A breaker pole needs a magnet that pulls in an armature at about 600 A AC. Its only winding is a heater strip, bent into an upside-down U. The datum is the base's floor at the middle of that U; x points to the load end and heights go up.

- Heater: 11 mm wide, legs 4 mm apart inside, arch underside at height 28. Current in the leg from x = 2 to 4 must excite the magnet; this part must not touch the legs.
- Bimetal: 11 mm wide, against that leg from x = 4 to 5.2, up to height 44. It bends toward the load end as it heats.
- Copper strap, 14 mm wide, beyond x = 5.2, up to height 12.5.
- Armature: pivots on a 2 mm pin at x = 8.1, height 31. Its closed inner face is at x = 12.4, from height 14.5 to 28, 20 mm wide. It must not stick.
- Fixing: M3 screw through the floor at x = −9.5, between ribs 10.4 mm apart. The heater's foot is clamped on top.
- Chamber 26 mm wide; 300,000 a year.

The core has to surround one heater leg and also stand on the floor outside the U, so it is a channel on a bent foot. DC01 is soft magnetically and bends well; a progressive die makes it from 2.5 mm strip.

The web stands between the heater's legs with 0.75 mm on each side. Its two walls are 15 mm apart inside and pass the heater by 2 mm. They end in pole faces about 12 mm long, which begin above the copper strap. The faces slope back by 0.2 mm toward the bottom, and this wedge of air helps the armature let go.

Slim lugs of 2.4 mm radius carry the pin, so little flux reaches the hinge. Their holes are reamed to 1.98 mm to grip it.

A stem 10 mm wide runs down to the foot and fits between the ribs, which keep the core square on its single screw.

The part in FreeCAD (millimetres):

```python
"""Magnet core, drawn lying on its web: x is the height above the floor, z points to the load end, and z = 0 is the brief's x = -1.25."""

import math

import FreeCAD as App
import Part
from FreeCAD import Vector

WIDTH = 104.9
SIDES = (-1, 1)
FLOOR = 10
ARMATURE_AT = Vector(31.4, 41, 0)
BIMETAL_X = 34.3
BIMETAL_T = 1.2
HEATER_X = BIMETAL_X + BIMETAL_T
HEATER_T = 2
HEATER_R = 2
CORE_T, CORE_R, CORE_Y, CORE_STEM, CORE_FOOT, CORE_SCREW = 2.5, 1.25, 7.5, 10, 12.5, 8.25
CORE_X = HEATER_X + HEATER_T + HEATER_R + CORE_T / 2
POLE_REACH = 4.3
PIVOT_SEAT = 1.98


def corner(v, *radius):
    return (v.x, v.y, *radius)


def outline(corners):
    """A face from (x, y) or (x, y, radius) corners."""
    points = [Vector(c[0], c[1], 0) for c in corners]
    rounded = []
    for i, c in enumerate(corners):
        p = points[i]
        if len(c) == 3:
            radius = c[2]
            a = (points[i - 1] - p).normalize()
            b = (points[(i + 1) % len(points)] - p).normalize()
            half = a.getAngle(b) / 2
            reach = radius / math.tan(half)
            middle = p + (a + b).normalize() * (radius / math.sin(half) - radius)
            rounded.append([p + a * reach, middle, p + b * reach])
        else:
            rounded.append([p])
    edges = []
    for here, after in zip(rounded, rounded[1:] + rounded[:1]):
        if len(here) == 3:
            edges.append(Part.Arc(*here).toShape())
        edges.append(Part.LineSegment(here[-1], after[0]).toShape())
    return Part.Face(Part.Wire(edges))


def both_sides(half):
    return half + [(x, -y, *r) for x, y, *r in reversed(half)]


def across(corners, width, y=0):
    """Extrudes a side view (x, z) to a width centred on y."""
    face = outline(corners).rotated(Vector(0, 0, 0), Vector(1, 0, 0), 90)
    return face.translated(Vector(0, y + width / 2, 0)).extrude(Vector(0, -width, 0))


def rod(point, d, length, y=0):
    """A cylinder along y through (x, z)."""
    return Part.makeCylinder(d / 2, length, Vector(point.x, y - length / 2, point.y), Vector(0, 1, 0))


def cross_hole(point, d):
    return rod(point, d, WIDTH)


def elbow(x0, x1, y, z, t, r):
    """The bend from a sheet that lies on z up into a wall whose inside is at y."""
    section = Part.Face(Part.makePolygon([
        Vector(x0, y - r, z),
        Vector(x0, y - r, z + t),
        Vector(x1, y - r, z + t),
        Vector(x1, y - r, z),
        Vector(x0, y - r, z),
    ]))
    return section.revolve(Vector(x0, y - r, z + t + r), Vector(1, 0, 0), 90)


def channel(before, leg, after, y, t, r):
    """A sheet-metal U: half of its web (x, y) before and after the leg (x, z), whose inside is at y."""
    x0, x1 = leg[0][0], leg[-1][0]
    wall = across([(x0, t + r), *leg, (x1, t + r)], t, y + t / 2)
    side = wall.fuse(elbow(x0, x1, y, 0, t, r))
    web = outline(both_sides([*before, (x0, y - r), (x1, y - r), *after])).extrude(Vector(0, 0, t))
    return web.multiFuse([side, side.mirror(Vector(0, 0, 0), Vector(0, 1, 0))]).removeSplitter()


CORE_PIVOT = Vector(ARMATURE_AT.y - FLOOR, CORE_X - ARMATURE_AT.x, 0)
POLE_Z, POLE_SPAN, POLE_RELIEF = CORE_PIVOT.y + POLE_REACH, (14.5, 26), 0.2  # a wedge of air keeps the armature from sticking
CORE_WEB, LUG_R = 8.5, 2.4  # the web starts below the poles, and slim lugs carry the pin
CORE_LEG = [(CORE_WEB, CORE_T + CORE_R + 0.2), (POLE_SPAN[0], 7.5, 2), (POLE_SPAN[0], POLE_Z - POLE_RELIEF, 1), (POLE_SPAN[1] + 0.5, POLE_Z),
            (POLE_SPAN[1] + 1, CORE_PIVOT.y + LUG_R, 1.25), *[corner(CORE_PIVOT + Vector(LUG_R, -side * LUG_R, 0), 2) for side in SIDES],
            (POLE_SPAN[1], CORE_PIVOT.y - LUG_R, 1.25)]
CORE = ([(CORE_T + CORE_R, CORE_STEM / 2), (CORE_WEB, CORE_STEM / 2, 1)], CORE_LEG, [], CORE_Y, CORE_T, CORE_R)

t, r = CORE_T, CORE_R
core = channel(*CORE)
core = core.fuse(across([(2 * t + r, 0), (2 * t + r, t), (0, t, r + t), (0, -CORE_FOOT), (t, -CORE_FOOT), (t, 0, r)], CORE_STEM))
core = core.removeSplitter()
core = core.cut(cross_hole(CORE_PIVOT, PIVOT_SEAT))
core = core.cut(Part.makeCylinder(1.6, t + 2, Vector(-1, 0, -CORE_SCREW), Vector(1, 0, 0)))

result = core.removeSplitter()
Part.show(result)
```
